- Removable end of a bicycle front hub's stationary axle. It closes the hub and seats the wheel in the fork.
- Datum: its contact with the bearing's inner ring, z = 0, outward positive. Contact only between 17 and 19.5 mm diameter.
- Axle: 17 g6 seat up to z = 1.25, thread M17 x 0.5 at z = 2.6 to 7.7, then a plain 16.2 mm nose, bore 13 mm. A shim, 13 x 16 mm, lies on its end and meets this part at z = 9.35.
- Turning shell: face 34 mm across at z = 1.5, to be covered from spray. Room: 42 mm diameter.
- Toothed steel washer, to be kept on for good: back at z = 11.3, 18.4 mm across, 1.4 mm thick, bore 12 mm, chamfered 0.3 mm at the back and countersunk outside to 12.8 mm at 60°.
- Dropout: z = 12.7 to at least 18.2, slot 9 mm.
- A 5 mm skewer must find its way out of the axle's bore and bear only on the dropout.
- Loads: 7 kN through washer and shim, 500 N from the slot, 3 N m tightening from the outer end.
- Rain and salt; 20,000 a year.

The washer has to stay on for good, so I want an alloy that can be staked: 6061-T6, turned from bar and anodised. The washer slips over an 11.9 mm step, whose rim a ring punch spreads to 12.45 mm in the countersink.

A thread alone centres loosely. A 17 H7 pilot, 1.2 mm long, therefore runs onto the axle's seat, and the floor at z = 9.35 holds the cap square. Pilot, thread, floor and boss face are cut in one chucking. An undercut between pilot and thread gives the threading tool a place to start.

The 19 mm boss touches only the inner ring. A concave cone spreads from the washer seat to a 38 mm shield, 1 mm clear of the shell. The stub is 8.9 mm across and ends at z = 17.3, inside the dropout, so the skewer cannot bear on it.

A 100° funnel leads the skewer into a 5.2 mm hole, which also carries a broached socket for a 5 mm hex key.

The part in FreeCAD (millimetres):

```python
"""Threaded cap."""

import FreeCAD as App
import Part
from FreeCAD import Vector
from math import cos, radians, sin, sqrt, tan

FORK_WIDTH = 100  # 9 x 100 quick-release standard: over the teeth, with both caps home
EDGE = 0.3  # chamfers and edge radii
BREAK = 0.1  # edges of narrow faces
THREAD_D = 17
PITCH = 0.5
CORE_D = THREAD_D - PITCH
AXLE_BORE = 13
AXLE_L = 93
SHIM_T = 0.3  # leaves the mean hub, 74.5 over its inner rings, the 0.1 that the skewer takes up
WASHER_D = 18.4
WASHER_T = 1.4
WASHER_BORE = 12
SINK_D = 12.8  # countersink for the cap's staked lip
SINK_ANGLE = 60
BOSS_D = 19  # bears only on the inner ring of a 6803
BOSS_L = 2.5
BOSS_R = 1.5
SHIELD_D = 38
RIM_T = 0.7
SEAT_Z = 11.3
STEP_D = WASHER_BORE - 0.1  # the washer slips on, and is then staked
STEP_L = 1.1  # ends below the teeth
STEP_R = 0.25
STAKE_D = 11.2  # the vee that the ring punch leaves; it has the volume of the lip
STAKE_W = 0.4
STAKE_H = 0.35
STUB_D = 8.9  # for the 9 mm slots of quick-release dropouts
STUB_L = 4.6
STUB_R = 0.4
PILOT_D = 17  # H7; centres the cap on the bearing seat, while the floor holds it square
PILOT_L = 1.2
UNDERCUT_D = 17.2  # between pilot and thread, where the threading tool starts
UNDERCUT_W = 0.8
POCKET_L = 0.9  # the thread runs out this far from the floor, and its core centres the shim
FUNNEL_D = AXLE_BORE  # leads the skewer into its hole
FUNNEL_ANGLE = 100
SKEWER_HOLE = 5.2  # for the 5 mm quick-release skewer
SOCKET_AF = 5.1  # for an ISO 2936 5 mm hex key
MOUTH_D = 6.2  # countersink of the socket
RIM_Z = BOSS_L + RIM_T
STEP_Z = SEAT_Z + STEP_L
CAP_L = SEAT_Z + WASHER_T + STUB_L
BOSS_X = FORK_WIDTH / 2 - WASHER_T - SEAT_Z
FLOOR_Z = (AXLE_L + SHIM_T) / 2 - BOSS_X  # the floor bottoms on the shim
POCKET_Z = FLOOR_Z - POCKET_L
FUNNEL_H = FUNNEL_D / 2 / tan(radians(FUNNEL_ANGLE / 2))
SINK_SLOPE = tan(radians(SINK_ANGLE / 2))
LIP_W = (SINK_D - STEP_D) / 2 - (WASHER_T - STEP_L) * SINK_SLOPE
CONE_R = 30
LAND_L = 0.4
RIM = Vector(SHIELD_D / 2, 0, RIM_Z)


def ring(body, d, z):
    """The round edge of diameter d at height z."""
    circles = [e for e in body.Edges if not e.Degenerated and isinstance(e.Curve, Part.Circle)]
    return min(circles, key=lambda e: abs(2 * e.Curve.Radius - d) + abs(e.Curve.Center.z - z))


def revolved(wire):
    """The solid that a closed wire in the XZ plane sweeps about the Z axis."""
    return Part.Face(wire).revolve(Vector(0, 0, 0), Vector(0, 0, 1), 360)


def profile(points):
    """Closed polygon through (radius, height) points."""
    corners = [Vector(r, 0, z) for r, z in points]
    return Part.makePolygon(corners + corners[:1])


def turned_threaded_cap():
    # Body with its dust shield
    land = Vector(WASHER_D / 2, 0, SEAT_Z - LAND_L)
    chord = land - RIM
    outward = Vector(chord.z, 0, -chord.x).normalize()
    cone_centre = (RIM + land) * 0.5 + outward * sqrt(CONE_R**2 - (chord.Length / 2) ** 2)
    # The rounded rim touches both the cylinder and the hollow flank
    edge_x = SHIELD_D / 2 - EDGE
    edge_z = cone_centre.z - sqrt((CONE_R + EDGE) ** 2 - (cone_centre.x - edge_x) ** 2)
    edge_centre = Vector(edge_x, 0, edge_z)
    to_cone = (cone_centre - edge_centre).normalize()
    rim_start = Vector(SHIELD_D / 2, 0, edge_z)
    rim_mid = edge_centre + (Vector(1, 0, 0) + to_cone).normalize() * EDGE
    rim_end = edge_centre + to_cone * EDGE
    bottom = Vector(0, 0, BOSS_L)
    corner = Vector(SHIELD_D / 2, 0, BOSS_L)
    seat = Vector(WASHER_D / 2, 0, SEAT_Z)
    top = Vector(0, 0, SEAT_Z)
    outline = Part.Wire(
        [
            Part.LineSegment(bottom, corner).toShape(),
            Part.LineSegment(corner, rim_start).toShape(),
            Part.Arc(rim_start, rim_mid, rim_end).toShape(),
            Part.Arc(rim_end, cone_centre - outward * CONE_R, land).toShape(),
            Part.LineSegment(land, seat).toShape(),
            Part.LineSegment(seat, top).toShape(),
            Part.LineSegment(top, bottom).toShape(),
        ]
    )
    cap = revolved(outline)
    cap = cap.makeFillet(EDGE, [ring(cap, SHIELD_D, BOSS_L), ring(cap, WASHER_D, SEAT_Z)])
    # Boss
    cap = cap.fuse(Part.makeCylinder(BOSS_D / 2, BOSS_L))
    cap = cap.makeFillet(BOSS_R, [ring(cap, BOSS_D, BOSS_L)])
    cap = cap.makeChamfer(BREAK, [ring(cap, BOSS_D, 0)])
    # Step for the washer
    cap = cap.fuse(Part.makeCylinder(STEP_D / 2, STEP_L, Vector(0, 0, SEAT_Z)))
    cap = cap.makeFillet(STEP_R, [ring(cap, STEP_D, SEAT_Z)])
    # Stub
    cap = cap.fuse(Part.makeCylinder(STUB_D / 2, CAP_L - STEP_Z, Vector(0, 0, STEP_Z)))
    cap = cap.makeFillet(STUB_R, [ring(cap, STUB_D, STEP_Z)])
    cap = cap.makeChamfer(EDGE, [ring(cap, STUB_D, CAP_L)])
    # Pilot, thread, pocket and undercut
    bore = revolved(
        profile(
            [
                (0, 0),
                (PILOT_D / 2, 0),
                (PILOT_D / 2, PILOT_L),
                (UNDERCUT_D / 2, PILOT_L),
                (UNDERCUT_D / 2, PILOT_L + UNDERCUT_W),
                (THREAD_D / 2, PILOT_L + UNDERCUT_W),
                (THREAD_D / 2, POCKET_Z),
                (CORE_D / 2, POCKET_Z),
                (CORE_D / 2, FLOOR_Z),
                (0, FLOOR_Z),
            ]
        )
    )
    cap = cap.cut(bore)
    cap = cap.makeChamfer(BREAK, [ring(cap, PILOT_D, 0)])
    # Skewer hole and hex socket
    funnel = Part.makeCone(FUNNEL_D / 2, 0, FUNNEL_H, Vector(0, 0, FLOOR_Z))
    hole = Part.makeCylinder(SKEWER_HOLE / 2, CAP_L)
    mouth = Part.makeCone(0, MOUTH_D / 2, MOUTH_D / 2, Vector(0, 0, CAP_L - MOUTH_D / 2))
    socket_r = SOCKET_AF / 2 / cos(radians(30))
    corners = [
        Vector(socket_r * cos(radians(a)), socket_r * sin(radians(a)), 0) for a in range(0, 360, 60)
    ]
    socket = Part.Face(Part.makePolygon(corners + corners[:1])).extrude(Vector(0, 0, CAP_L))
    return cap.cut(funnel).cut(hole).cut(mouth).cut(socket)


turned = turned_threaded_cap()

lip = revolved(
    profile(
        [
            (STEP_D / 2, STEP_Z),
            (STEP_D / 2, STEP_Z - LIP_W / SINK_SLOPE),
            (STEP_D / 2 + LIP_W, STEP_Z),
        ]
    )
)
stake = revolved(
    profile(
        [
            (STAKE_D / 2 - STAKE_W / 2, STEP_Z),
            (STAKE_D / 2, STEP_Z - STAKE_H),
            (STAKE_D / 2 + STAKE_W / 2, STEP_Z),
        ]
    )
)

result = turned.fuse(lip).removeSplitter().cut(stake)
Part.show(result)
```
